Two box beams carry the rails of a travelling welding robot. This cross piece joins them above each sleeper, and bears the walkway cover between them. Heights are from the floor; the datum across is the track's middle.

- The beams' inner faces are at ±400 mm, from 30 to 430 mm up
- The sleeper's top is at 30 mm
- The cover, 4 mm thick, rests at 280 mm, with M8 screws at ±330 mm
- Loads: one person, 1.5 kN at mid-span, and 8 kN across the track when the robot's carriage brakes
- Stands in a welding hall, with dust
- 36 a year

The neighbours give the outside: 800 mm between the beams and 250 mm from sleeper to cover. A flat plate on edge fills that, and being welded on three sides it keeps the beams square to the sleeper.

I choose 20 mm S235, because the M8 threads for the cover go into the top edge, 16 mm deep, and need steel on both sides: 6 mm are left. The plate is cut to outline, then tapped in a jig.

An opening of 560 × 110 mm with 50 mm corners takes out 9 kg. It leaves bars of 70 mm above and below. A person on the upper one causes 1,500 × 560 / 4 / 16,300 = 13 MPa, and 8 kN across the track puts 3 MPa on both bars together.

The model, in build123d:

```python
"""Track tie."""

import math
from collections import namedtuple
from build123d import *

def face(way, level=0):
    """The plane at that coordinate, looking along way ("+X" to "-Z")."""
    axis = "XYZ".index(way[1])
    normal = [(way[0] == "+") * 2 - 1 if k == axis else 0 for k in range(3)]
    return Plane([level * (k == axis) for k in range(3)], x_dir=(0, 1, 0) if axis == 0 else (1, 0, 0), z_dir=normal)


def on(way, level, points=((0, 0),)):
    """Places on a face; each point gives the two other coordinates in the order x, y, z."""
    plane, axis = face(way), "XYZ".index(way[1])
    return [Plane((*p[:axis], level, *p[axis:]), x_dir=plane.x_dir, z_dir=plane.z_dir).location for p in points]


def grid(us, vs):
    return [(u, v) for u in us for v in vs]


def row(count, pitch, middle=0):
    return [middle + (k - (count - 1) / 2) * pitch for k in range(count)]


SLEEPER_T = 30
SLEEPER_PITCH = 1750
BEAM_X = 500
BEAM_W = 200
TIE_T = 20
TIE_TOP = 280
TRACK_COVER_SCREWS = grid((-330, 330), row(3, SLEEPER_PITCH))
PITCH = {3: 0.5, 4: 0.7, 5: 0.8, 6: 1, 8: 1.25, 10: 1.5, 12: 1.75, 16: 2, 20: 2.5, 24: 3}
Cut = namedtuple("Cut", "kind places d depth more")


def rounded_path(points, radii, closed):
    """Straights through the points, with an arc at each corner that has a radius."""
    points, stops = [Vector(p) for p in points], []
    for k, (here, radius) in enumerate(zip(points, radii)):
        if not radius:
            stops.append([here])
            continue
        back, ahead = (points[k - 1] - here).normalized(), (points[(k + 1) % len(points)] - here).normalized()
        half = math.acos(back.dot(ahead)) / 2
        middle = here + (back + ahead).normalized() * (radius / math.sin(half) - radius)
        stops.append([here + back * (radius / math.tan(half)), middle, here + ahead * (radius / math.tan(half))])
    edges = []
    for k, stop in enumerate(stops):
        if len(stop) == 3:
            edges.append(Edge.make_three_point_arc(*stop))
        following = stops[(k + 1) % len(stops)][0]
        if (closed or k < len(stops) - 1) and (following - stop[-1]).length > 1e-6:
            edges.append(Edge.make_line(stop[-1], following))
    return Wire(edges)


def outline(way, level, points, inset=0):
    """A face inside the corners (u, v) or (u, v, radius), drawn in by inset all round."""
    flat = [Vector(p[0], p[1]) for p in points]
    sense = math.copysign(1, sum(a.cross(b).Z for a, b in zip(flat, flat[1:] + flat[:1])))
    moved, radii = [], []
    for k, here in enumerate(flat):
        a, b = (here - flat[k - 1]).normalized(), (flat[(k + 1) % len(flat)] - here).normalized()
        spot = here + Vector(-a.Y - b.Y, a.X + b.X) * (sense * inset / (1 + a.dot(b)))
        moved.append((spot.X, spot.Y))
        radii.append(max(points[k][2] - inset * sense * math.copysign(1, a.cross(b).Z), 0.5) if len(points[k]) > 2 else 0)
    return Face(rounded_path([place.position for place in on(way, level, moved)], radii, True))


def oblong(u0, u1, v0, v1, *radius):
    return [(u0, v0, *radius), (u1, v0, *radius), (u1, v1, *radius), (u0, v1, *radius)]


def slab(axis, start, end, points, mode=Mode.ADD):
    """The outline extruded along an axis between two levels."""
    extrude(outline("+" + axis, start, points), amount=end - start, dir=face("+" + axis).z_dir, mode=mode)


def spun(profile, places=(Location(),), mode=Mode.ADD):
    """A profile of (diameter, z) revolved about the z axis of each place."""
    solid = Solid.revolve(Face(Wire.make_polygon([(d / 2, 0, z) for d, z in profile])), 360, Axis.Z)
    add([solid.moved(place) for place in places], mode=mode)


def keep_blank(piece):
    if not hasattr(piece, "cuts"):
        piece.blank, piece.cuts = piece.part, []


def noted(piece, *cut):
    """Keeps the blank as it comes to the machine, and the list of what is cut from it."""
    keep_blank(piece)
    piece.cuts.append(Cut(*cut))


def tap(piece, places, d, depth):
    """A thread at its major diameter, over a core hole that is three pitches deeper."""
    noted(piece, "tap", places, d, depth, None)
    core, floor = d - PITCH[d], -depth - 3 * PITCH[d]
    spun([(0, 0), (d, 0), (d, -depth), (core, -depth), (core, floor), (0, floor - 0.18 * core)], places, Mode.SUBTRACT)


def done(piece, **stock):
    """The finished shape, which carries its blank, its cuts and the sizes of its stock."""
    part = piece.part
    part.blank, part.cuts, part.stock = getattr(piece, "blank", None), getattr(piece, "cuts", []), stock
    return part


half = BEAM_X - BEAM_W / 2
with BuildPart() as tie:
    slab("Y", -TIE_T / 2, TIE_T / 2, oblong(-half, half, SLEEPER_T, TIE_TOP))
    slab("Y", -TIE_T / 2, TIE_T / 2, oblong(-280, 280, 100, 210, 50), Mode.SUBTRACT)
    tap(tie, on("+Z", TIE_TOP, [p for p in TRACK_COVER_SCREWS if p[1] == 0]), 8, 16)

result = done(tie)
```
